This lid closes the tail of a towing vehicle and carries a swivelling coupling socket. Origin: tow-pin axis, at the height of the side walls' top edges.

- Walls: outer faces y ±170, rear end x −167 at the top and 0.7 mm farther back 19 mm lower. Their top rear corners are rounded to 4 mm. The battery bay begins at x +69.
- Support rails inside the walls have M5 threads at x −134 and +36, y ±156.
- A 30 mm pin rises through the lid.
- The socket turns round a collar on the lid, 61.4 mm across, with four M5 threads on a 48 mm circle. A flat 62 × 90 mm washer round it slides on the lid.
- An M10 ball plunger, 19 mm long, stands at x −54 and must be adjustable in height.
- Below, fixed parts come within 2 mm of the lid near the pin, from x −38 to +38. Under the plunger 50 mm is free.
- In braking the cart pushes the socket with about 300 N, 29 mm up.
- Indoor use; removable for repair; 300 a year.

The 2 mm gap underneath decides most of this part. The collar's screws must come from below, since the socket covers the top, and their heads can't stand proud. I countersink them into the underside. An M5 countersink is about 2.9 mm deep, so the sheet is 4 mm thick.

The same thickness gives the M10 plunger a short thread; a locknut below holds its setting. It also keeps the washer's track flat under the cart's push.

S235 is laser-cut, bent once, countersunk, tapped and powder coated. The M10 thread and the washer's track, 92 mm across, are masked, since paint would wear off under the sliding washer; a film of oil keeps the bare track from rusting. The lid is 340 mm wide, flush with the walls. At the rear it turns down 23 mm, just clear of the walls' ends, which closes the gap and stiffens the edge.

The pin's hole is 34 mm, 2 mm clear all round, so the lid never guides the pin. Four 6 mm holes let the M5 cover screws find their rails.

The part in build123d (millimetres):

```python
"""Tail lid, drawn in the vehicle's frame: x forward, z up, origin on the floor under the drive axle.

The brief's origin lies at x = PIN_X, z = TOP.
"""

import math
from build123d import *

WIDTH = 340
WALL = 4  # thickness of the side walls and of this lid
INSIDE = WIDTH / 2 - WALL
TOP = 283  # the covers lie on this edge
TAIL_END = -949
BAY_REAR = -713
RAIL_W = 20
RAIL_Y = INSIDE - RAIL_W / 2
RAIL_END = 20  # from a rail's end to its first screw
TAIL_RAIL = (210, 2)
TAIL_MID = (TAIL_END + BAY_REAR) / 2
PIN_X = -782
PIN_HOLE = 34
COLLAR_PCD = 48
DETENT_X = PIN_X - 54
DOWN = (180, 0, 0)
SINK = 2.24  # countersunk head, in diameters


def folded(plane, line, thick, radius):
    """The section of a bent sheet: one face follows the line, the metal lies to its left."""
    ways = [(Vector(b) - Vector(a)).normalized() for a, b in zip(line, line[1:])]
    lefts = [Vector(-w.Y, w.X) for w in ways]
    mitres = [lefts[0], *[(a + b) / (1 + a.dot(b)) for a, b in zip(lefts, lefts[1:])], lefts[-1]]
    other = [Vector(p) + m * thick for p, m in zip(line, mitres)]
    with BuildSketch(plane) as shape:
        Polygon(*line, *[(p.X, p.Y) for p in other[::-1]], align=None)
        for k in range(1, len(line) - 1):
            left_turn = ways[k - 1].cross(ways[k]).Z > 0
            for corner, inner in ((other[k], left_turn), (Vector(line[k]), not left_turn)):
                fillet(shape.vertices().sort_by_distance(corner)[0], radius if inner else radius + thick)
    return shape.sketch


def ring_of(pcd, angles):
    return [(pcd / 2 * math.cos(math.radians(a)), pcd / 2 * math.sin(math.radians(a))) for a in angles]


def rail_screws(rail):
    length, count = rail
    return [RAIL_END - length / 2 + k * (length - 2 * RAIL_END) / (count - 1) for k in range(count)]


SQUARE = (0, 90, 180, 270)
COLLAR_SCREWS = [(PIN_X + x, y) for x, y in ring_of(COLLAR_PCD, SQUARE)]
TAIL_SCREWS = [(TAIL_MID + x, s * RAIL_Y) for s in (-1, 1) for x in rail_screws(TAIL_RAIL)]

with BuildPart() as lid:
    extrude(folded(Plane.XZ, [(BAY_REAR, TOP + WALL), (TAIL_END - 5, TOP + WALL), (TAIL_END - 5, TOP - 19)], WALL, WALL), WIDTH / 2, both=True)
    with BuildSketch(Plane.XY.offset(TOP)):
        with Locations(*TAIL_SCREWS):
            Circle(6 / 2)
        with Locations((PIN_X, 0)):
            Circle(PIN_HOLE / 2)
        with Locations((DETENT_X, 0)):
            Circle(10 / 2)  # M10
    extrude(amount=WALL, mode=Mode.SUBTRACT)
    with Locations(*[Location((x, y, TOP), DOWN) for x, y in COLLAR_SCREWS]):
        CounterSinkHole(5.5 / 2, 5 * SINK / 2, WALL, counter_sink_angle=90)

result = lid.part
```
